A toy robot's head is made of two halves, and their seam runs through a round boss on each side. A cap hides the seam and looks like an ear.

Measured from the boss's axis and rim:
- The boss is 26.6 mm across. Its face is slightly conical, 0.7 mm higher in the middle than at the rim.
- A 3.8 mm hole on the axis goes through a 1.8 mm wall.
- The cap must stay inside the boss's edge and stand out no more than 6 mm.
- It must allow the head to be opened for repair.
- It gets knocked when the robot falls, and a child must not be able to pull it off.

200,000 a year; the same piece serves left and right.

Only the cap's rim should touch, because the boss is higher in the middle and a flat back would rock on it. The underside is therefore hollowed 2 mm deep inside a ring 21.4 to 24.6 mm across. This also leaves 1.5 mm of wall in the middle, which limits sink marks on the visible face.

A 3.6 mm peg centres the cap in its hole. It reaches about 2 mm in, just through the wall. A solid peg would be 2.4 times as thick as the 1.5 mm wall it stands on, and a sink mark would show in the middle of the face. The peg therefore has a hole 3.5 mm deep from its tip, which narrows from 1.9 to 1.8 mm across and leaves 0.9 mm of plastic round it at the root, 60% of that wall. Cement holds the cap, on the front half only, so the back half still comes off.

The cap is moulded in ABS, and the core forms hollow, peg and the peg's hole in one straight pull. Its outside slopes from the rim to a ring 4.4 mm high, so a knock tends to glance off. Two bars lie in the dished middle, 0.3 mm below that ring.

The part in CadQuery (millimetres):

```python
"""Ear cap."""

import math
import cadquery as cq

DRAFT = 1
PEG = 3.6
EAR_D = 26.6

r = EAR_D / 2 - 1

# its peg is cored, or the face would sink over it
cap = (
    cq.Workplane("XZ")
    .polyline([
        (0, 2), (0.9, 2), (0.95, -1.5), (PEG / 2, -1.5), (PEG / 2, 2),
        (r - 4, 2), (r - 1.6, 0), (r, 0), (r - 0.2, 1.2), (r - 3, 4.4),
        (r - 4.2, 4.4), (r - 4.8, 3.5), (0, 3.5),
    ])
    .close()
    .revolve(360, (0, 0, 0), (0, 1, 0))
)

# The bars have their full size at z = 0
base, top = 3.3, 4.1
lean = base * math.tan(math.radians(DRAFT))
bars = (
    cq.Workplane("XY", origin=(0, 0, base))
    .pushPoints([(0, -2), (0, 2)])
    .rect(11 - 2 * lean, 1.2 - 2 * lean)
    .extrude(top - base, taper=DRAFT)
)

result = cap.union(bars)
```
